Each of a robot's two reaching arms ends in a finger that swings in behind a tote and drags it out of its rack.

The finger sits on a small servo's shaft, 6 mm in diameter with a flat 2 mm from the axis. It turns from upright, when stowed, through 90° to point inward. The shaft lies along the direction of pull. A fork on the arm, with a 6.5 mm slot and jaws that reach 12.5 mm inward from the shaft, takes the pull, because the servo's gears can't.

From the shaft's axis, the tote's side is 33.5 mm away, or up to 18 mm more if it stands off-centre. When stowed, the finger has 90 mm of height before it meets a guide. The two fingers share 250 N, but a skewed tote may hang on the tip of one. The servo gives 1 N m. It rubs on plastic totes all day; 600 a year.

A flat blade, laser-cut from 6 mm stainless 304, is all this needs. It fits the 6.5 mm slot with 0.25 mm on each side, and it has no paint or plating for the totes to rub off.

It reaches 85 mm from the axis, 5 mm short of the guide when upright. With the tote at its farthest, 51.5 mm away, it still hooks behind by about 33 mm.

The worst case is 250 N on one tip. From the fork's edge that is 72.5 mm of lever, or 18 N m. The blade is 18 mm wide, so it has 108 mm³ and sees 168 MPa. That is below the yield of 304, about 205 MPa, but not by much, so the drive's limit on the pull has to hold.

The hole is D-shaped, with 0.1 mm of play round shaft and flat. The flat turns the blade, and the blade can slide along the shaft until it bears on the fork. Both ends are rounded to 9 mm, so it turns freely in the fork and doesn't catch the tote.

CAD program (build123d, mm):

```python
"""Finger."""

from functools import cache
from build123d import *

CUT = Mode.SUBTRACT
FINGER_L = 85
FINGER_W = 18
FINGER_T = 6
FINGER_SHAFT_D, FINGER_FLAT, FINGER_SLIP = 6, 2, 0.1


@cache
def make_finger():
    with BuildPart() as finger:
        with BuildSketch():
            with Locations((FINGER_L / 2 - FINGER_W / 4, 0)):
                SlotOverall(FINGER_L + FINGER_W / 2, FINGER_W)
            Circle(FINGER_SHAFT_D / 2 + FINGER_SLIP, mode=CUT)
            with Locations((FINGER_FLAT + FINGER_SLIP + 1, 0)):
                Rectangle(2, FINGER_SHAFT_D)  # the flat that drives it
        extrude(amount=FINGER_T)
    return finger.part


result = make_finger()
```
